At the tail of a quadcopter one part holds the battery plug and both antennas. Positions are from the craft's centre, y rearward, z from the lower deck's top face, in mm.

- Two posts, 5 across and 25 high, stand between the decks at (±12.5, 91.5). The upper deck is 3 thick and ends at y = 95.5, but in its middle a notch goes in to y = 92.5, 20 wide at the edge and 15 at the bottom.
- XT60 plug: 15.5 × 8.1 body, two M2 screws 21 apart in ears 26 wide and 3.5 thick, mouth upward at y = 101, about level with the upper deck. It is pulled hard at every battery change.
- Video antenna: 160 long on an SMA socket with an 11 mm hexagon, leaning back 45° from (0, 118.4, 14). It gets knocked in every crash, and the socket must not turn.
- Receiver whip: 2.4 root, out to the left at (11.5, 100.7, 9.5).
- Two 4 mm battery leads run forward between the posts, and so do the antennas' two thin leads.
- The receiver, 15 × 10 × 3, lies under these leads on the lower deck, centred at (0, 90).
- 10,000 a year.

A long antenna that is knocked in every crash wants a mount that gives. TPU does, and 10,000 a year pays for a mould.

Two sleeves with 4.7 mm bores stretch over the 5 mm posts. They stand 25.1 mm high, so the upper deck pinches them and holds the mount down when the battery is unplugged. No screws are needed.

The shell has 2 mm walls and is open below and toward the nose. Plug and socket go in from below, and the leads pass between the sleeves. The roof is 3 mm thick, and the plug's ears lie under it, so an upward pull presses them against the roof.

The antenna's seat is a sloping post with a 3 mm wall, and two ribs inside keep the hexagon from turning. Faces have draft for the mould, except the short ones in and around the roof and the sleeves' bores. The bores stay straight to grip along their whole length; matt core pins help the TPU to let go. The 6.5 and 2.4 mm antenna holes lie across its opening direction, so they are drilled afterwards in a jig.

The model, in FreeCAD:

```python
"""Tail mount. Is pushed down over the rear standoffs, where the top plate pinches it; carries the battery plug and both antennas. x and y are the craft's; z = 0 is the ground, 4.65 under the lower deck's top face."""

import math

import FreeCAD as App
import Part
from FreeCAD import Vector

SIDES = (1, -1)
M2 = 2
BUTTON_H = 1.65
BOTTOM_T = 3
TOP_T = 3
POST_D = 5
LONG_POST = 25
Z_BOTTOM = BUTTON_H  # the craft stands on its screw heads
Z_ARM = Z_BOTTOM + BOTTOM_T
Z_TOP = Z_ARM + LONG_POST
Z_PAD = Z_TOP + TOP_T
PINCH = 0.1  # the sleeves are so much taller than the standoffs, half of it into each deck
TAIL_POST = (12.5, 91.5)
TOP_OUTLINE = [(5, -82), (8.5, -87), (16.5, -87), (19.5, -84), (22.7, -33), (14.7, -23), (14.7, 16), (22.5, 27.5), (16, 95.5), (10, 95.5), (7.5, 92.5)]
DRAFT = 1
SLEEVE_D, SLEEVE_DRAFT, SLEEVE_GRIP, TAIL_LEAD = 8.8, 0.5, 0.3, 0.6  # the sleeves are stretched over the standoffs
TAIL_W, TAIL_END_W, TAIL_RIDGE, TAIL_END, TAIL_END_Z, TAIL_CHIN, TAIL_R = 33.4, 30.6, 107.5, 121.5, 12.3, 2.5, 3
TAIL_WALL, ROOF_T, TAIL_PLAY, ROOM_FROM = 2, 3, 0.25, 96
TUNNEL, TUNNEL_TOP, TUNNEL_DRAFT = [(8.8, 85), (8.8, 93), (13, 97), (13, 99)], 27, 3.5  # way for the leads, between the sleeves
BUTTRESS_W, BUTTRESS_FROM, BUTTRESS_END, BUTTRESS_RIB = 15.6, 110, 123, 3  # seat of the antenna, with two ribs inside that keep its bulkhead from turning
Z_TAIL_FLOOR, Z_TAIL_ROOF = Z_ARM - PINCH / 2, Z_TOP + PINCH / 2
XT_Y = 101
XT_W = 15.5
XT_D = 8.1
XT_SCREWS = 21
ANTENNA_AT, ANTENNA_LEAN = (0, 118.4, 18.6), 45
SMA_HOLE = 6.5
SMA_WALL = 3
WHIP_AT = (11.5, 100.7, 14.2)
WHIP_SWEEP = 6
WHIP_L = 21.5
WHIP_ROOT_D = 2.4


def whole(half):
    """A half outline with its mirror image."""
    return half + [(-x, y) for x, y in reversed(half) if x]


def polygon(points):
    """A flat face with these corners."""
    return Part.Face(Part.makePolygon(points + points[:1]))


def drafted(corners, height, draft, radius=0):
    """A block that stands on the tail mount's floor and narrows upwards, with its outer corners rounded; from an inner corner rises a cone. The corners run counterclockwise."""
    shrink, rise = height * math.tan(math.radians(draft)), Vector(0, 0, height)
    points = [Vector(x, y, Z_TAIL_FLOOR) for x, y in corners]
    faces, foot, head, ends = [], [], [], []
    for last, point, following in zip(points[-1:] + points[:-1], points, points[1:] + points[:1]):
        # the directions into the block, square to the sides that meet here
        before, after = [Vector(0, 0, 1).cross(side).normalize() for side in (point - last, following - point)]
        mitre = (before + after) * (1 / (1 + before.dot(after)))
        axis = before.cross(after)
        if radius or axis.z < 0:
            r = radius if axis.z > 0 else 0
            centre = point + mitre * r
            ways = (before, (before + after).normalize(), after)
            low = [centre - way * r for way in ways]
            high = [centre + rise - way * (r - shrink) for way in ways]
            faces += Part.makeLine(low[0], high[0]).revolve(centre, axis, math.degrees(before.getAngle(after))).Faces
            if r:
                foot.append(Part.Arc(*low).toShape())
            head.append(Part.Arc(*high).toShape())
        else:
            low, high = [point], [point + rise + mitre * shrink]
        ends.append((low, high))
    for (low, high), (next_low, next_high) in zip(ends, ends[1:] + ends[:1]):
        faces.append(polygon([low[-1], next_low[0], next_high[0], high[-1]]))
        foot.append(Part.makeLine(low[-1], next_low[0]))
        head.append(Part.makeLine(high[-1], next_high[0]))
    faces += [Part.Face(Part.Wire(Part.sortEdges(rim)[0])) for rim in (foot, head)]
    return Part.makeSolid(Part.makeShell(faces))


def antenna_place():
    return App.Placement(Vector(*ANTENNA_AT), App.Rotation(Vector(1, 0, 0), -ANTENNA_LEAN))


def whip_place():
    return App.Placement(Vector(*WHIP_AT), App.Rotation(Vector(0, 0, 1), WHIP_SWEEP) * App.Rotation(Vector(0, 1, 0), 90))


def tail_body(inset, front, top):
    """The tail mount's drafted block with its sloping back, so far inside its skin, from y = front on and up to z = top."""
    flank = (TAIL_W - (TAIL_W - TAIL_END_W) * (front - TAIL_POST[1]) / (TAIL_RIDGE - TAIL_POST[1])) / 2
    plan = whole([(flank - inset, front), (TAIL_END_W / 2 - inset, TAIL_RIDGE), (TAIL_END_W / 2 - inset, BUTTRESS_END)])
    heel = TAIL_END + TAIL_END_Z * math.tan(math.radians(DRAFT))
    body = drafted(plan, top - Z_TAIL_FLOOR, DRAFT)
    side = polygon([Vector(-TAIL_W, y, z) for y, z in [(0, 0), (heel, 0), (TAIL_END, TAIL_END_Z), (TAIL_RIDGE, Z_PAD), (0, Z_PAD)]])
    # in by the radius and out again rounds the corners
    side = side.makeOffset2D(-TAIL_R).makeOffset2D(TAIL_R - inset)
    return body.common(side.extrude(Vector(2 * TAIL_W, 0, 0)))


def below_tail(reach):
    """All that lies under the tail mount's rim, which rises to its chin."""
    foot, chin = TAIL_END - TAIL_WALL - TAIL_CHIN, Z_TAIL_FLOOR + TAIL_CHIN
    side = [(foot - reach, Z_TAIL_FLOOR), (foot, Z_TAIL_FLOOR), (foot + TAIL_CHIN, chin), (foot + reach, chin), (foot + reach, -reach), (foot - reach, -reach)]
    return polygon([Vector(-reach, y, z) for y, z in side]).extrude(Vector(2 * reach, 0, 0))


def above_seat(depth):
    """All that lies over a plane so deep under the antenna's seat."""
    reach = 2 * TAIL_W
    return Part.makeBox(2 * reach, 2 * reach, reach, Vector(-reach, -reach, -depth)).transformed(antenna_place().toMatrix())


def buttress(inset, front, depth):
    """A drafted post in the tail mount's back, so far inside its skin; its top lies depth under the antenna's seat."""
    plan = whole([(BUTTRESS_W / 2 - inset, front), (BUTTRESS_W / 2 - inset, BUTTRESS_END - inset)])
    return drafted(plan, LONG_POST, DRAFT, TAIL_R - inset).cut(above_seat(depth))


def tail_room():
    """The hollow of the tail mount: the plug and the bulkhead go in from below."""
    sections = []
    for z in (Z_PAD, 0):
        inset = (Z_PAD - z) * math.tan(math.radians(DRAFT))
        x, y = BUTTRESS_W / 2 - inset, BUTTRESS_END - BUTTRESS_FROM - inset
        corners = [Vector(i * x, BUTTRESS_END + j * y, z) for i, j in ((-1, -1), (1, -1), (1, 1), (-1, 1))]
        sections.append(Part.makePolygon(corners + corners[:1]))
    ribs = Part.makeLoft(sections, True, True).common(above_seat(SMA_WALL + BUTTRESS_RIB))
    hollow, channel = tail_body(TAIL_WALL, ROOM_FROM, Z_PAD - ROOF_T), buttress(TAIL_WALL, TAIL_RIDGE, SMA_WALL)
    tunnel = drafted(whole(TUNNEL), TUNNEL_TOP - Z_TAIL_FLOOR, TUNNEL_DRAFT)
    return hollow.cut(ribs).fuse(channel).fuse(tunnel).removeSplitter()


def tail_moulding():
    """The tail mount before its antenna holes are drilled."""
    post_x, post_y = TAIL_POST
    height, bore = Z_TAIL_ROOF - Z_TAIL_FLOOR, (POST_D - SLEEVE_GRIP) / 2
    under_plate = whole([(TAIL_W, post_y - SLEEVE_D)] + [(x, y + TAIL_PLAY) for x, y in ((TAIL_W, TOP_OUTLINE[-2][1]), (TOP_OUTLINE[-2][0] - TAIL_PLAY, TOP_OUTLINE[-2][1]), (TOP_OUTLINE[-1][0] - TAIL_PLAY, TOP_OUTLINE[-1][1]))])
    body, seat, room, below = tail_body(0, post_y, Z_PAD), buttress(0, TAIL_RIDGE, 0), tail_room(), below_tail(2 * TAIL_W)
    mount = body.fuse(seat).removeSplitter()
    posts = [Vector(s * post_x, post_y, Z_TAIL_FLOOR) for s in SIDES]
    for post in posts:
        mount = mount.fuse(Part.makeCone(SLEEVE_D / 2, SLEEVE_D / 2 - height * math.tan(math.radians(SLEEVE_DRAFT)), height, post))
    mount = mount.removeSplitter()
    for post in posts:
        mount = mount.cut(Part.makeCylinder(bore, height, post))
        mount = mount.cut(Part.makeCone(bore + TAIL_LEAD, bore, 2 * TAIL_LEAD, post))
    mount = mount.cut(polygon([Vector(x, y, Z_TAIL_ROOF) for x, y in under_plate]).extrude(Vector(0, 0, TOP_T)))
    mount = mount.cut(room).cut(below)
    plug_w, plug_d = XT_W + 2 * TAIL_PLAY, XT_D + 2 * TAIL_PLAY
    mount = mount.cut(Part.makeBox(plug_w, plug_d, ROOF_T, Vector(-plug_w / 2, XT_Y - plug_d / 2, Z_PAD - ROOF_T)))
    for s in SIDES:
        mount = mount.cut(Part.makeCylinder(M2 / 2 + TAIL_PLAY, ROOF_T, Vector(s * XT_SCREWS / 2, XT_Y, Z_PAD - ROOF_T)))
    return mount.removeSplitter()


moulding = tail_moulding()
antenna_hole = Part.makeCylinder(SMA_HOLE / 2, SMA_WALL, Vector(0, 0, -SMA_WALL)).transformed(antenna_place().toMatrix())
whip_hole = Part.makeCylinder(WHIP_ROOT_D / 2, WHIP_L).transformed(whip_place().toMatrix())

result = moulding.cut(antenna_hole).cut(whip_hole).removeSplitter()
Part.show(result)
```
